Requirements for the outer half of a switch holder on a gripper. It must grip any M8 inductive switch firmly, whatever its barrel's tolerance. Datum: the switch's axis; mm.

- Barrel: 7.79 to 7.97 across the thread, lying in a half-round seat of radius 4 in the inner half.
- Inner half: 22 wide along the end face, 11 along the switch, with its flat top in the plane of the axis.
- Two M2.5 countersunk screws, heads 5.6 across, 8 either side of the axis. They run through the inner half into aluminium and take 0.15 N m.
- Outward room: 9 from the axis, so that the holder stays behind the gripper's end.
- The switch is changed often, in dusty halls, and its cable gets tugged.
- 4,000 a year, two to a gripper.

If this half had a full half-round seat, a small barrel would stay loose when the two halves met. So I set the seat's centre 0.3 below the joint, which makes it 3.7 deep. The smallest barrel then meets it with 0.09 still to close, the largest with 0.27, and the cap has to bend to shut.

For that it needs some spring. I mould it in PA6-GF30, 5 thick, with 1.3 over the switch. The joint face is hollowed from the screws to the middle, so nothing but the switch touches there first.

The screw holes are 2.9, with countersinks of 6.3 that sink the heads. On a cap 22 wide these just graze its ends. The outer edges are rounded by 0.4, and the sides have 0.6 degrees of draft.

The part in CadQuery (millimetres):

```python
"""Sensor clamp cap. The switch runs along Y through the origin."""

import cadquery as cq

SENSOR_GRIP_D = 8
CLAMP_SQUEEZE = 0.3  # the cap's seat is so much shallower than a half round, and bears on any M8 x 1-6g barrel before its ends land on the base
CLAMP_WIDTH = 22
CLAMP_HEIGHT = 11
CLAMP_CAP_T = 5
CLAMP_EDGE_R = 0.4
CLAMP_GAP = 0.4
DRAFT = 0.6
CLAMP_SCREW_YS = (-8, 8)
CLAMP_HOLE_D = 2.9
CLAMP_SINK_D = 6.3


cap = (
    cq.Workplane("XY")
    .rect(CLAMP_WIDTH, CLAMP_HEIGHT)
    .extrude(CLAMP_CAP_T, taper=DRAFT)
    .faces(">Z")
    .edges()
    .fillet(CLAMP_EDGE_R)
)

# The shallow seat bears on the switch before the joint shuts
seat = (
    cq.Workplane("XZ")
    .center(0, -CLAMP_SQUEEZE)
    .circle(SENSOR_GRIP_D / 2)
    .extrude(CLAMP_HEIGHT, both=True)
)
gap = (
    cq.Workplane("XZ")
    .polyline([*[(x, 0) for x in CLAMP_SCREW_YS], (0, 2 * CLAMP_GAP)])
    .close()
    .extrude(CLAMP_HEIGHT, both=True)
)
cap = cap.cut(seat).cut(gap)

cap = (
    cap.faces(">Z")
    .workplane(origin=(0, 0, CLAMP_CAP_T))
    .pushPoints([(x, 0) for x in CLAMP_SCREW_YS])
    .cskHole(CLAMP_HOLE_D, CLAMP_SINK_D, 90)
)

result = cap
```
